Upper half of a pool robot's jet duct. Datum: floor under the front axle; y rearward, z up.

- It stands on a flat floor plate at z 189.5, with 4.2 mm screws at (±128, 42) and (±86, 99).
- A rotary valve, 35.7 mm radius, turns at (0, 39.5). Its top is at z 225.5, and its 6 mm pivot reaches z 229.1.
- Side outlets: louvres at y 60 to 120, z 190 to 226. The shell's inner face there carries 3 mm foam tape, to be squeezed by a third.
- Rear outlet: upward into a lid opening 88 mm wide, y 96 to 115.5, at z 243.
- The rear wall there is a separate hatch that slides up for cleaning. A 12 mm finger must not pass the outlet.
- A cable clip screws on from the front at x 60.8, z 197.1, seat y 17.9.
- Water at up to 10 kPa.
- 30,000 a year.

One PP moulding with 2.6 mm walls makes chamber, two side arms and rear chimney, open below so that a single core forms the inside.

The chamber's radius is 36.5 mm at the foot, 0.8 mm outside the valve. The roof ends at z 228.8 and has a 6.4 mm hole that guides the pivot. The arms widen toward the louvres and stop 2 mm short of the shell, which squeezes the 3 mm tape by the third asked for.

The chimney rises to z 242.85, 0.15 mm under the lid's opening. A bar 2.2 mm thick divides it into gaps under 9 mm, too narrow for the finger.

Its rear is left open, with an upright rail at each side for the hatch. That opening needs one slide in the mould. The clip's boss stands out toward the front on a small rib and needs the other.

Four ears, 2.5 mm thick, take the screws.

The model, in CadQuery:

```python
"""Duct cover."""

import math
import cadquery as cq

DRAFT = 0.7
WALL = 2.6
PILOT = 3.3
CLEAR = 4.6
BOSS = 8.6
FRONT_R = 70
FRONT_AXLE = (0, FRONT_R)
MODULE = 2
RING_TEETH = 54
PINION_TEETH = 12
PINION_ANGLE = 20


def polar(radius, angle, centre=(0, 0)):
    return centre[0] + radius * math.cos(math.radians(angle)), centre[1] + radius * math.sin(math.radians(angle))


DRIVE_AXLE = polar(MODULE * (RING_TEETH - PINION_TEETH) / 2, PINION_ANGLE, FRONT_AXLE)
RISE, BAND_Z, WIDEST_Y = math.tan(math.radians(16)), 154, 100
SKIN = [(-95, -58, 358, 186, 3.3, 4.6, 0.07), (-40, -48, 346, 182, 3.5, 4.5, 0.10), (0, -40, 335, 177, 3.6, 4.4, 0.14),
        (27, -34, 315, 166, 3.7, 4.2, 0.16), (54, -28, 289, 155, 3.7, 4.0, 0.16), (90, -23, 249, 149, 3.5, 3.9, 0.15),
        (155, -20, 185, 141, 3.0, 3.8, 0.13)]
SKIN_WALL = 3.3
SEAM = 0.15
LINER_Z = 243
GROMMET = (60, 11)
GROMMET_Z = 229.9
GROMMET_FLANGE = (32, 4)  # across and thick
PUMP = (0, DRIVE_AXLE[0])
POT_Z = (112, 160)
COVER_Z = POT_Z[1] + 3
SOCKET = polar(50.8, -31, PUMP)
SOCKET_Z = COVER_Z + 3
VALVE_R = 35.6
DUCT_Z = (187, 228.8)
DUCT_GAP = 2
DUCT_SCREWS = [(side * x, y) for x, y in ((128, 42), (86, 99)) for side in (1, -1)]
CHIMNEY, CHIMNEY_Z = (44, 96, 115.5), LINER_Z - SEAM  # inside: half width, front, rear
HATCH_RAIL = 2.8
CABLE_BEND = (cq.Vector(*SOCKET, SOCKET_Z + 21), cq.Vector(*GROMMET, GROMMET_Z - GROMMET_FLANGE[1]))  # an S from the plug to the grommet, guided in its middle
CABLE_CLIP = (CABLE_BEND[0] + CABLE_BEND[1]) * 0.5
CABLE_TILT = 2 * math.degrees(math.atan2(GROMMET[0] - SOCKET[0], CABLE_BEND[1].z - CABLE_BEND[0].z))
CLIP_ARM = 13
CLIP_R = 5.7
CLIP_SCREW, CLIP_Y = polar(CLIP_ARM, -CABLE_TILT, (CABLE_CLIP.x, CABLE_CLIP.z)), CABLE_CLIP.y + CLIP_R


def lean(length, draft=DRAFT):
    return abs(length) * math.tan(math.radians(draft))


def prism(root, end, points, inset=0.0):
    """An outline, set in by inset, extruded from root to end, narrowing by the draft."""
    plan = cq.Workplane("XY", origin=(0, 0, root)).polyline(points).close()
    if inset:
        plan = plan.offset2D(-inset, "intersection")
    return plan.extrude(end - root, taper=DRAFT)


def blend(rows, at):
    """The row at a place between the given ones, on curves that never overshoot them."""
    rates = [[(v - u) / (b[0] - a[0]) for u, v in zip(a[1:], b[1:])] for a, b in zip(rows, rows[1:])]
    slopes = [rates[0], *([2 * p * q / (p + q) if p * q > 0 else 0 for p, q in zip(a, b)] for a, b in zip(rates, rates[1:])), rates[-1]]
    k = max(min(sum(row[0] <= at for row in rows) - 1, len(rows) - 2), 0)
    h = rows[k + 1][0] - rows[k][0]
    t = (at - rows[k][0]) / h
    return [(1 + 2 * t) * (1 - t) ** 2 * a + t * (1 - t) ** 2 * h * p + t * t * (3 - 2 * t) * b + t * t * (t - 1) * h * q
            for a, b, p, q in zip(rows[k][1:], rows[k + 1][1:], slopes[k], slopes[k + 1])]


def level(y, height=0.0):
    """The point (y, z) of a section plane."""
    return y, BAND_Z + height + RISE * y


def skin_point(height, angle, inset=0.0):
    if inset:
        here = skin_point(height, angle)
        along = skin_point(height, angle + 0.1) - skin_point(height, angle - 0.1)
        normal = along.cross(skin_point(height + 0.5, angle) - skin_point(height - 0.5, angle)).normalized()
        outward = along.cross(cq.Vector(0, -RISE, 1)).normalized()
        return here - outward * (inset / outward.dot(normal))
    front, rear, half, full_front, full_rear, taper = blend(SKIN, height)
    u, v = polar(1, angle)
    n, depth, taper = (full_rear, rear - WIDEST_Y, taper) if v > 0 else (full_front, WIDEST_Y - front, 0)
    k = (abs(u) ** n + abs(v) ** n) ** (-1 / n)
    return cq.Vector(half * k * u * (1 - taper * (k * v) ** 2), *level(WIDEST_Y + depth * k * v, height))


def skin_section(height, inset):
    edges = []
    for first, count in ((-162, 16), (-18, 24)):
        angles = [first + 9 * k for k in range(count + 1)]
        ways = [(skin_point(height, a + 0.5, inset) - skin_point(height, a - 0.5, inset)) * 9 for a in (angles[0], angles[-1])]
        edges.append(cq.Edge.makeSpline([skin_point(height, a, inset) for a in angles], tangents=ways,
                                        parameters=list(range(count + 1)), scale=False))
    return cq.Wire.assembleEdges(edges)


def skin(inset=0.0):
    """The smooth body, open-ended above and below."""
    return cq.Solid.makeLoft([skin_section(h, inset) for h in range(-92, 153, 12)])


def duct_body(root, end, inset):
    """Chamber, both side arms and the rear port."""
    half, front, rear = CHIMNEY
    r = VALVE_R + 0.9 - inset
    chamber = cq.Solid.makeCone(r, r - lean(end - root), end - root, cq.Vector(*PUMP, root))
    arm = prism(root, end, [(20, 23.5), (195, 69.3), (195, 129.8), (15, 63)], inset)
    port = prism(root, end, [(17, 64), (half, front), (half, rear + 6), (-half, rear + 6), (-half, front), (-17, 64)], inset)
    return cq.Workplane(obj=chamber).union(arm).union(arm.mirror("YZ")).union(port)


def behind_duct():
    """All that lies behind the open end of the rear port, which leans forward as the hatch does."""
    low, rear = DUCT_Z[0] + 2.5, CHIMNEY[2]
    return (
        cq.Workplane("YZ")
        .polyline([(rear + lean(10, 0.55), low - 10), (rear + 30, low - 10), (rear + 30, low + 70), (rear - lean(70, 0.55), low + 70)])
        .close()
        .extrude(60, both=True)
    )


def chimney(root, end, inset, corner=3):
    half, front, rear = CHIMNEY
    return (
        cq.Workplane("XY", origin=(0, (front + rear + 6) / 2, root))
        .rect(2 * (half - corner), rear + 6 - front - 2 * corner)
        .offset2D(corner - inset)
        .extrude(end - root, taper=DRAFT)
    )


def make_duct_cover():
    low, top = DUCT_Z[0] + 2.5, DUCT_Z[1]
    half, front, rear = CHIMNEY
    rail = half + WALL + HATCH_RAIL
    screw_x, screw_z = CLIP_SCREW

    duct = duct_body(low, top, -WALL)
    for x, y in DUCT_SCREWS:
        y0, y1 = (y - 6, y + 8.6) if y < PUMP[1] + 20 else (y - 8.4, y + 6)
        ear = cq.Workplane("XY", origin=(x, (y0 + y1) / 2, low)).rect(12, y1 - y0).extrude(2.5).edges("|Z").fillet(2)
        duct = duct.union(ear)
    duct = duct.union(chimney(top, CHIMNEY_Z, -WALL + lean(top - low) + 0.2))

    # the hatch's two rails
    rails = (
        cq.Workplane("XY", origin=(0, rear + (5 - HATCH_RAIL) / 2, low))
        .rect(2 * rail, 5 + HATCH_RAIL)
        .extrude(CHIMNEY_Z - low, taper=0.55)
    )
    duct = duct.union(rails)

    # for the cable's clip
    length, r = 33 - CLIP_Y, (BOSS + 0.3) / 2
    boss = cq.Solid.makeCone(r, r - lean(length), length, cq.Vector(screw_x, 33, screw_z), cq.Vector(0, -1, 0))
    rib = (
        cq.Workplane("XZ", origin=(screw_x, 33, low))
        .rect(2 * 1.4, 2 * (screw_z - low))
        .extrude(length, taper=DRAFT)
        .intersect(cq.Workplane("XY", origin=(0, 0, low)).box(100, 50, top - low, centered=False))
    )
    duct = duct.union(boss).union(rib)

    # the hole of a thread-forming screw, with its lead-in
    r = PILOT / 2 + 0.07
    pilot = (
        cq.Workplane("XY", origin=(screw_x, CLIP_Y, screw_z))
        .polyline([(0, 0), (r + 0.45, 0), (r, 0.6), (r - lean(13, 0.55), 13), (0, 13)])
        .close()
        .revolve(360, (0, 0, 0), (0, 1, 0))
    )
    duct = duct.cut(duct_body(low - 1, top - WALL, 0)).cut(chimney(top - 5, LINER_Z, 0.8)).cut(pilot)
    duct = duct.cut(behind_duct())

    # a bar keeps fingers out of the chimney
    bar = (
        cq.Workplane("XY", origin=(0, (front + rear) / 2, CHIMNEY_Z))
        .rect(2 * half, 2 * 1.1)
        .extrude(top + 2 - CHIMNEY_Z, taper=DRAFT)
    )
    duct = duct.union(bar).intersect(cq.Workplane(obj=skin(SKIN_WALL + DUCT_GAP)), clean=False)

    centre_hole = cq.Workplane("XY", origin=(*PUMP, top - 4)).circle(6.4 / 2).extrude(5)
    screw_holes = cq.Workplane("XY", origin=(0, 0, low - 1)).pushPoints(DUCT_SCREWS).circle(CLEAR / 2).extrude(5)
    return duct.cut(centre_hole, clean=False).cut(screw_holes, clean=False)


result = make_duct_cover()
```
